When a loader attachment is parked, its frame stands on two sliding legs, and each leg needs a guide on the frame's flat back plate. The leg is a 30 mm square tube with 5 mm corner radii, drilled every 50 mm for a 10 mm linch pin that passes parallel to the plate. Heights count from the pin. With the leg at its shortest parking setting, an M8 bolt through it sits 386 mm up; its hexagon is 15 mm across corners and must not land on the guide until the leg has dropped 300 mm. The back plate's lower edge is 100 mm below the pin. Each leg carries up to 1.2 kN, in mud and rain, and 600 guides are needed a year.

Square tube already has the shape of the guide, so this is a sawn length of S355, 40 mm square with a 4 mm wall. The 32 mm inside leaves 1 mm round the leg, enough for paint and dirt.

The length follows from the stop bolt. After a 300 mm drop its hexagon is 386 − 300 − 7.5 = 78.5 mm above the pin. The guide therefore ends 77 mm above it, and every hole in the leg can be used. It reaches 70 mm below the pin, which makes 147 mm in all and stays clear of the plate's lower edge.

One 10.5 mm hole goes through both side walls. The pin bears on 2 × 4 mm of wall, so 1.2 kN gives only 15 MPa. The outer face is flat and welds straight onto the plate. Both ends stay open, so mud falls through.

The part in CadQuery (millimetres):

```python
"""Leg socket. z runs up along the leg, with the pin's axis at z = 595."""

import cadquery as cq

LEG_HOLE = 10.5
LEG_PIN_W = 595
SOCKET, SOCKET_WALL, SOCKET_R, SOCKET_W = 40, 4, 6, (525, 672)


def rounded_bar(size, r):
    return (
        cq.Workplane("XY", origin=(0, 0, SOCKET_W[0]))
        .rect(size, size)
        .extrude(SOCKET_W[1] - SOCKET_W[0])
        .edges("|Z")
        .fillet(r)
    )


pin_hole = (
    cq.Workplane("XZ", origin=(0, 0, LEG_PIN_W))
    .circle(LEG_HOLE / 2)
    .extrude(SOCKET, both=True)
)

socket = (
    rounded_bar(SOCKET, SOCKET_R)
    .cut(rounded_bar(SOCKET - 2 * SOCKET_WALL, SOCKET_R - SOCKET_WALL))
    .cut(pin_hole)
)

result = socket
```
